- This part shuts two AAA cells into a toy's core and carries the removable top of its shell.
- Datum: flywheel axis; top of the cell troughs is height 0. Front is -y.
- Battery box: 47.4 wide, 49.4 long. The outer walls of its troughs have their inner faces at x = ±22.5. Four lugs, 3 wide, at y = ±20 stand out to x = ±25.0, underside at -3.45. A screw post for a 2.2 screw stands at (0, -28.8), top at -5.2.
- A motor cover 23.2 wide rises between the troughs.
- The shell's top slides back on to this part. It has four hooks, centred at x = ±28.3, y = -12 and 14, whose toes pass just under height 0 and whose shoulders stand at 1.35. Two spring posts at y = 1.2 have their faces at x = ±26.95 and noses 0.55 high.
- Children plug 5 mm construction pegs into it when the shell is open.
- Loads: 20 N upward, shared by the hooks.
- Toy rules: it opens only with a tool, and its screw may not come loose.
- 50,000 a year.

One screw must hold a plate more than 50 mm long, so the plate slides. It is set down 3.3 mm forward and pushed back, which brings four feet under the box's lugs; the front screw then only has to stop it sliding.

The screw is half threaded. It cuts through a 1.3 web with a 1.86 hole. Once undone, its 5.2 of thread lies in the wider bore below, and the web keeps it.

ABS is moulded 1.3 thick, with a skirt 5.2 deep for stiffness. Four ears, 2.4 wide, reach out to x = ±30 over the hooks' toes. A rib 2.2 high runs over each, because the shell's pull bends them upward. A bump 0.55 high with 25 degree flanks on either edge gives the spring posts their click. The outer edge stays square, since the hooks' shoulders stand on it.

Four sockets, 5.1 across at the mouth and 5 deep, take the pegs, each with a gusset. Windows over the feet let mould steel through.

The part in FreeCAD (millimetres):

```python
"""Battery cover. It is set down ahead of its place and slid back; the screw then keeps its four feet under the box's lugs.

Heights here are 62.2 more than the brief's: the top of the cell troughs lies at z = 62.2.
"""

import math
import FreeCAD as App
import Part
from FreeCAD import Vector

RIGHT, LEFT = -1, 1
SIDES = RIGHT, LEFT
DRAFT = 0.7  # degrees
WALL = 1.3  # brown and clear mouldings
CORNER_R = WALL / 2  # inside corners of the battery box and its two covers
PLAY = 0.2  # running clearance
SCREW_D = 2.2
PILOT_D = 1.86
HEAD_D = 4.6
SLIDE_X = 28.3
SLIDE_YS = (-12, 14)
SLIDE_W = 3
EAR_W = 2.4
CLICK_Y = 0
CLICK_H = 0.55
CLICK_RAMP = 25
CLICK_L = CLICK_H / math.tan(math.radians(CLICK_RAMP))
TROUGH_Z = 62.2
BOX_X, BOX_Y, BAY_X = 23.7, 24.7, 10.3  # half sizes of the battery box, and of the bay between its troughs
DOWEL_Y = 28.8  # the cover's screw stands this far ahead of the flywheel's axis
COVER_X, COVER_TOP, SKIRT_Z = 26.5, TROUGH_Z + WALL, 57
COVER_LUG_YS, COVER_LUG_W, COVER_LUG_Z = (-20, 20), 3, 58.75  # the battery cover's feet slide back under four square lugs
COVER_SEAT_Z = 64


def drafted(points, start, end, draft=DRAFT):
    """Extrudes a polygon from one height to another, up or down, narrowing as it goes."""
    foot = [Vector(x, y, start) for x, y in points]
    count = len(foot)
    area = sum(foot[i - 1].x * foot[i].y - foot[i].x * foot[i - 1].y for i in range(count))
    inset = math.copysign(abs(end - start) * math.tan(math.radians(draft)), area)
    tip = []
    for i in range(count):
        u = (foot[i] - foot[i - 1]).normalize()
        v = (foot[(i + 1) % count] - foot[i]).normalize()
        shift = (v - u) * (inset / (u.x * v.y - u.y * v.x))
        tip.append(Vector(foot[i].x + shift.x, foot[i].y + shift.y, end))
    outlines = [foot + foot[:1], tip + tip[:1]]
    outlines += [[foot[i - 1], foot[i], tip[i], tip[i - 1], foot[i - 1]] for i in range(count)]
    return Part.makeSolid(Part.makeShell([Part.Face(Part.makePolygon(outline)) for outline in outlines]))


def pad(xs, ys, zs, draft=DRAFT):
    """A block or pocket that has its full size at the first height."""
    return drafted([(xs[0], ys[0]), (xs[1], ys[0]), (xs[1], ys[1]), (xs[0], ys[1])], *zs, draft)


def post(at, diameter, zs, draft=DRAFT):
    """A round boss or hole that has its full size at the first height."""
    height = abs(zs[1] - zs[0])
    base, direction = Vector(*at, zs[0]), Vector(0, 0, math.copysign(1, zs[1] - zs[0]))
    tip = diameter / 2 - height * math.tan(math.radians(draft))
    if draft:
        return Part.makeCone(diameter / 2, tip, height, base, direction)
    return Part.makeCylinder(diameter / 2, height, base, direction)


def prism(axis, span, points):
    """A side profile, given as (y, z) or (x, z), drawn along the x or the y axis."""
    corners = [Vector(span[0], u, z) if axis == "x" else Vector(u, span[0], z) for u, z in points]
    length = span[1] - span[0]
    face = Part.Face(Part.makePolygon(corners + corners[:1]))
    return face.extrude(Vector(length, 0, 0) if axis == "x" else Vector(0, length, 0))


def wedge(foot, crest, y, zs):
    """An upright V ridge at y that rises along x from foot to crest, with the flanks of a click."""
    back = foot - math.copysign(0.3, crest - foot)
    corners = [(back, y - CLICK_L), (foot, y - CLICK_L), (crest, y), (foot, y + CLICK_L), (back, y + CLICK_L)]
    return drafted(corners, *zs)


def about(middle, width):
    """The two ends of a centred span."""
    return middle - width / 2, middle + width / 2


def both_sides(points):
    """The points, followed by their mirror images on the other side of the YZ plane."""
    return points + [(-x, y) for x, y in reversed(points)]


def cover_window(side, y):
    """Plan sizes of the opening over a foot of the battery cover."""
    return (side * (BOX_X + 0.1), side * (COVER_X - WALL + 0.15)), about(y, COVER_LUG_W + 0.25)


front, inner, foot_top = -DOWEL_Y - 1, COVER_X - WALL, COVER_LUG_Z - 0.05
rim = [(19, front), (COVER_X, -BOX_Y - WALL), (COVER_X, BOX_Y)]

bay_x, bay_y = BAY_X + 1.5, -BOX_Y - PLAY
plate = drafted(both_sides(rim + [(bay_x, BOX_Y), (bay_x, bay_y)]), TROUGH_Z, COVER_TOP, 0)
ears = [  # ears for the hooks of the shell's top
    pad(about(side * (SLIDE_X - SLIDE_W / 2), 2 * SLIDE_W + 0.4), about(y, EAR_W), (TROUGH_Z, COVER_TOP), 0)
    for side in SIDES
    for y in SLIDE_YS
]
plate = plate.multiFuse(ears).removeSplitter()
corners = [
    e for e in plate.Edges
    if abs(abs(e.CenterOfMass.x) - bay_x) < 1e-3 and abs(e.CenterOfMass.y - bay_y) < 1e-3
]
plate = plate.makeFillet(CORNER_R + WALL, corners)

lip = [(inner, BOX_Y), (inner, -BOX_Y - 0.5), (18.7, front + WALL)]
skirt = drafted(both_sides(rim + lip), TROUGH_Z, SKIRT_Z)
cover = plate.fuse(skirt).removeSplitter()
lip_line = Part.makePolygon([Vector(x, y, TROUGH_Z) for x, y in both_sides(lip)])
inside = [e for e in cover.Edges if lip_line.distToShape(Part.Vertex(e.CenterOfMass))[0] < 1e-3]
cover = cover.makeFillet(CORNER_R, inside)  # outside, the edge stays square: the hooks' shoulders stand on it

added, removed = [], []
for side in SIDES:
    for y in COVER_LUG_YS:
        near, far = about(y, COVER_LUG_W)
        xs = side * (BOX_X + 0.2), side * (inner + 0.5)
        added.append(pad(xs, (near - WALL, near + 0.1), (TROUGH_Z, SKIRT_Z)))  # stop
        added.append(pad((side * (BOX_X + 0.27), xs[1]), (near - 0.5, far), (foot_top, SKIRT_Z), draft=0))
        removed.append(pad(*cover_window(side, y), (COVER_TOP, foot_top)))
    for y in SLIDE_YS:
        added.append(pad((side * (BOX_X - 2.5), side * (BOX_X - 1.3)), about(y, 6), (TROUGH_Z, TROUGH_Z - 1.6)))  # inside the trough's wall: the foot can't spread
        ridge = [(BOX_X - 4, COVER_TOP), (SLIDE_X + SLIDE_W / 2, COVER_TOP), (SLIDE_X, COVER_TOP + 2.2), (BOX_X - 1, COVER_TOP + 2.2)]
        added.append(prism("y", about(y, 1.2), [(side * x, z) for x, z in ridge]))
    added.append(wedge(side * COVER_X, side * (COVER_X + CLICK_H), CLICK_Y, (TROUGH_Z, COVER_TOP)))
    for y in (-8, 12):  # sockets for the kit's construction pegs, each with a gusset
        added.append(post((side * 18.5, y), 7.6, (COVER_TOP, COVER_TOP + 5)))
        added.append(prism("x", about(side * 18.5, 1.1), [(y - 3, COVER_TOP), (y - 3, COVER_TOP + 4.2), (y - 7.5, COVER_TOP)]))
        removed.append(post((side * 18.5, y), 5.1, (COVER_TOP + 5, COVER_TOP)))
screw = 0, -DOWEL_Y
added.append(post(screw, 7.2, (TROUGH_Z, COVER_TOP + 3)))
added.append(post(screw, 5.3, (TROUGH_Z, SKIRT_Z)))
removed.append(post(screw, HEAD_D + 0.2, (COVER_TOP + 3, COVER_SEAT_Z)))
removed.append(post(screw, SCREW_D + 0.5, (SKIRT_Z, COVER_SEAT_Z - WALL)))  # the undone screw's thread lies here
removed.append(post(screw, PILOT_D, (COVER_SEAT_Z - WALL, COVER_SEAT_Z), 0))  # it cuts its way through this web, which then keeps it

cover = cover.multiFuse(added).removeSplitter()
cover = cover.cut(removed).removeSplitter()

result = cover
Part.show(result)
```
